In the racking gear of a switchgear truck, a forked lever passes motion from a link to a longer-moving rod. The fork is two equal plates on a hub; please design the plate. At two per truck that makes 800 a year.

The datum is the hub's axis, with the lever at home. The link's pin is 57.4 mm behind it and 81.9 mm above. The rod's pin is 119 mm behind and 70 mm above. Both pins are 12 mm thick and hold 21 mm between head and clip. Link and rod end are each 10 mm thick and lie in one plane between the plates. The hub has a seat 23.8 mm across at either end, with shoulders 11 mm apart.

The lever swings 62.5°. A frame plate stands 15 mm from its middle plane on one side, and another lever's pin 19 mm on the other. At full hand effort the link pulls with 3.0 kN and the rod resists with 2.4 kN.

The three centres are given, so the work is in joining them stiffly within a narrow fork. The rod's pin sits 138 mm from the axis and the link's 100 mm, which lengthens the stroke 1.38 times.

The hub turns freely and takes no torque, so the plates must pass it from one pin to the other. I therefore leave the metal between the two arms solid: the outline is drawn tight round a 40 mm hub end and two 26 mm eyes.

The pins' 21 mm, less the 11 mm between the shoulders, leaves 5 mm for each plate. Each carries half the link's pull: 1.5 kN on (26 − 12) × 5 mm is 21 MPa across the eye.

The plates are laser-cut from S355. The 24 mm hole drops over the hub's seat for welding. Welding can shift the plates, so both 12 mm pin holes are reamed afterwards, through the pair at once. The lever is then painted, with the pin holes and the hub's bore plugged: a coat of 0.06 mm would narrow a hole by 0.12 mm, and the pins have only 0.08 mm of play.

The part in CadQuery (millimetres):

```python
"""Relay plate. Turns the link's stroke into the rod's longer one, so that neither is bent."""

import math
import cadquery as cq


def polar(radius, angle):
    return cq.Vector(radius * math.cos(math.radians(angle)), radius * math.sin(math.radians(angle)))


def heading(vector):
    return math.degrees(math.atan2(vector.y, vector.x)) % 360


RACK_FORK_T = 5
ROD_TOP = cq.Vector(324, 1005)
RELAY, RELAY_SPIGOT = cq.Vector(205, 935), 24
RELAY_PIN = RELAY + polar(100, 55)
ORIGIN = cq.Vector(0, 0)


def hull(*eyes):
    """The outline of a lever round its eyes, (centre, radius) each, in anticlockwise order."""
    normals = [
        heading(b - a) - math.degrees(math.acos((ra - rb) / (b - a).Length))
        for (a, ra), (b, rb) in zip(eyes, eyes[1:] + eyes[:1])
    ]
    outline = cq.Workplane("XY")
    for k, (centre, radius) in enumerate(eyes):
        turn = (normals[k] - normals[k - 1]) % 360
        start, middle, end = [centre + polar(radius, normals[k - 1] + turn * share) for share in (0, 0.5, 1)]
        outline = outline.lineTo(start.x, start.y) if k else outline.moveTo(start.x, start.y)
        outline = outline.threePointArc(middle, end)
    return outline.close()


result = (
    hull((ORIGIN, 20), (ROD_TOP - RELAY, 13), (RELAY_PIN - RELAY, 13))
    .extrude(RACK_FORK_T / 2, both=True)
    .faces(">Z")
    .workplane(origin=(0, 0, 0))
    .hole(RELAY_SPIGOT)
    .pushPoints([ROD_TOP - RELAY, RELAY_PIN - RELAY])
    .hole(12)
)
```
